This is the table on which customers lay magnets while a probe maps the field above. It also closes the machine's base, where live electrics lie.

From the middle of the top face, x right, y rear, in mm:
- Six posts, 25 across, with M6 threads in their tops, which lie 15 below the top face: x ±150, y -275, 0 and 275.
- Opening: 410 wide, 662 long. Along both long sides, screw heads 5.7 across stand 1.7 into it, 10 below the top face, at y ±326.
- Scan area: 200 x 200, centred on (35, -35.5). Users must see where it is.
- Customers' fixtures use M6 screws at 25 pitch.

Samples weigh up to 30 kg. The table must be non-magnetic and needs its own earth connection underneath. Small screws get dropped here. Forty a year.

Non-magnetic and easily tapped, 6061 plate suits both the field and the 322 fixture holes. It is faced, outlined, drilled, tapped and engraved on a router.

The plate is 408 x 660 mm, which leaves a 1 mm seam all round. Thickness is 15 mm. An M6 thread 9 mm deep with 3 mm of drill run-out leaves 3 mm below, and 1.5 mm under the drill's point, so the holes stay blind and nothing falls into the electrics. A strip 275 mm wide between posts 300 mm apart sags 0.03 mm under 300 N.

The 14 x 23 grid straddles the post screws: the nearest holes are 12.5 mm from them. Those screws are sunk 6.5 mm, below the surface.

Engraved lines at 20 mm pitch mark the scan area. They are 120 degree vees, 1 mm wide and 0.3 mm deep, with no sharp edge. A rebate 2 mm wide and 9 mm high under the long sides clears the screw heads. An M4 thread underneath takes the earth lug. The table is black anodised, which insulates, so the lug's seat is masked and a toothed washer goes under the lug.

The model, in CadQuery:

```python
"""Table. Its fixture holes are blind, so that nothing falls through into the electrics. z = 0 is its underside, and the top face lies at z = 15."""

import math
import cadquery as cq

SIDES = (-1, 1)
PITCH = {3: 0.5, 4: 0.7, 5: 0.8, 6: 1, 12: 1.75}
TAP_DRILL = {3: 2.5, 4: 3.3, 5: 4.2, 6: 5, 12: 10.2}
CLEARANCE = {3: 3.4, 4: 4.5, 5: 5.5, 6: 6.6}
COUNTERBORE = {3: 6.5, 4: 8, 5: 10, 6: 11}
SLOT_X, SLOT_W = 243.5, 47
GUIDE_FLANGE = 15
GUIDE_L = 660
DECK_SEAM = 1  # all round the table
TABLE_W, TABLE_D = 2 * (SLOT_X - SLOT_W / 2 - GUIDE_FLANGE - DECK_SEAM), GUIDE_L
GRID, GRID_COLUMNS, GRID_ROWS, GRID_THREAD = 25, 14, 23, 6
TABLE_T, GRID_DEPTH, TABLE_REBATE = 15, 9, (2, 9)
GRATICULE_PITCH, LINE_W, LINE_ANGLE = 20, 1, 120  # its lines are shallow vees, which leave no sharp edge
LINE_DEPTH = LINE_W / 2 / math.tan(math.radians(LINE_ANGLE / 2))
POSTS = [(sx * 150, y) for sx in SIDES for y in (-275, 0, 275)]
TABLE_EARTH = (-60, 312)
STROKE = 200
SENSED = 202
ARM_X = -83
ARM_W = 16
PIVOT_Y = 75
HOLDER_GAP = 1
HOLDER_X = ARM_X + ARM_W / 2 + HOLDER_GAP
PROBE_AT = (8, -9.5)
PROBE_X, PROBE_Y = HOLDER_X + PROBE_AT[0], PIVOT_Y + PROBE_AT[1]
GRATICULE_AT = PROBE_X + SENSED / 2, PROBE_Y - SENSED / 2  # the middle of the tip's travel between the limit sensors


def tapped(places, size, depth):
    """Blind threaded holes, with room for the tap below the thread."""
    return places.cboreHole(TAP_DRILL[size], size, depth, depth + 3 * PITCH[size])


GRATICULE_LINES = [k * GRATICULE_PITCH - STROKE / 2 for k in range(STROKE // GRATICULE_PITCH + 1)]

table = (
    cq.Workplane("XY")
    .box(TABLE_W, TABLE_D, TABLE_T, centered=(True, True, False))
    .edges("|Z")
    .fillet(2)
    .faces(">Z")
    .workplane(origin=(0, 0, TABLE_T))
    .pushPoints(POSTS)
    .cboreHole(CLEARANCE[6], COUNTERBORE[6], 6.5)
)

middle = (*GRATICULE_AT, TABLE_T)  # the scale by which a sample is laid in the scan area
for plane in ("XZ", "YZ"):
    lines = cq.Workplane(plane, origin=middle)
    for v in GRATICULE_LINES:
        lines = lines.polyline([(v - LINE_W / 2, 0), (v, -LINE_DEPTH), (v + LINE_W / 2, 0)]).close()
    table = table.cut(lines.extrude(STROKE / 2, both=True))

cone = cq.Solid.makeCone(0, LINE_W / 2, LINE_DEPTH, cq.Vector(0, 0, -LINE_DEPTH))
corners = (
    cq.Workplane("XY", origin=middle)
    .pushPoints([(sx * STROKE / 2, sy * STROKE / 2) for sx in SIDES for sy in SIDES])
    .eachpoint(lambda at: cone.moved(at))
)
table = table.cut(corners)

table = tapped(table.rarray(GRID, GRID, GRID_COLUMNS, GRID_ROWS), GRID_THREAD, GRID_DEPTH)

# clears the screw heads along the opening's long sides
rebates = (
    cq.Workplane("XY")
    .pushPoints([(s * (TABLE_W - TABLE_REBATE[0]) / 2, 0) for s in SIDES])
    .box(TABLE_REBATE[0], TABLE_D, TABLE_REBATE[1], centered=(True, True, False))
)
table = table.cut(rebates)

table = tapped(table.faces("<Z").workplane(origin=(*TABLE_EARTH, 0)), 4, 8)

result = table
```
